Two small worm drives move the thumb of a prosthetic hand. Each worm needs support at both ends, sideways and endwise, so that nothing but torque reaches the motor. That is four guides a hand, 1,200 a year.

The worm is hardened stainless steel. Its threaded part is 9.35 mm long, with a 5.5 mm root, and a journal of 3.97 mm stands out by 1.875 mm at each end, the last 0.2 mm of it chamfered. It lies in an aluminium bore of 8.5 mm. From the bore's floor to the cap that closes it is 13.5 mm. Total end play should be 0.1 to 0.2 mm.

At rest, a push on the thumb loads the worm with up to 390 N endwise and about 190 N sideways on one guide. Running at full torque, the endwise load is 150 N, at up to 344 rpm. MoS2 grease is packed in at assembly.

One plain ring can do both jobs: its bore carries the journal and its face takes the thrust. There is no room for a ball bearing of each kind in 2 mm. Phosphor bronze runs well on hardened steel with grease, and the ring is turned from bar.

Two rings of 2 mm leave 9.5 mm for the worm, so the end play is 0.15 mm. The 4 mm bore has 0.03 mm of play on the journal. The outside is 8.47 mm, so the ring slides in by hand and the cap shuts it in.

Even if only the worm's root bears, outside the bore's chamfer, the face has 8.5 mm². That is 18 MPa running and 46 MPa at rest. Sideways, 190 N on 4 × 1.4 mm makes 34 MPa, also at rest. Chamfers of 0.2 mm ease assembly.

The model, in CadQuery:

```python
"""Worm guide."""

import cadquery as cq

RUN = 0.03
WORM_JOURNAL = 4
GUIDE_T = 2
WORM_SEAT = 8.5


def half_section(points):
    """A turned piece's section (radius, z), to revolve about z."""
    return cq.Workplane("XZ").polyline(points).close()


def lathed(points):
    return half_section(points).revolve(360, (0, 0, 0), (0, 1, 0))


def ring_section(bore, d, length, lead, mouth):
    r, inner = d / 2, bore / 2
    return [
        (inner + mouth, 0),
        (r, 0),
        (r, length - lead),
        (r - lead, length),
        (inner + mouth, length),
        (inner, length - mouth),
        (inner, mouth),
    ]


WORM_GUIDE = ring_section(WORM_JOURNAL, WORM_SEAT - RUN, GUIDE_T, 0.2, 0.2)

result = lathed(WORM_GUIDE)
```
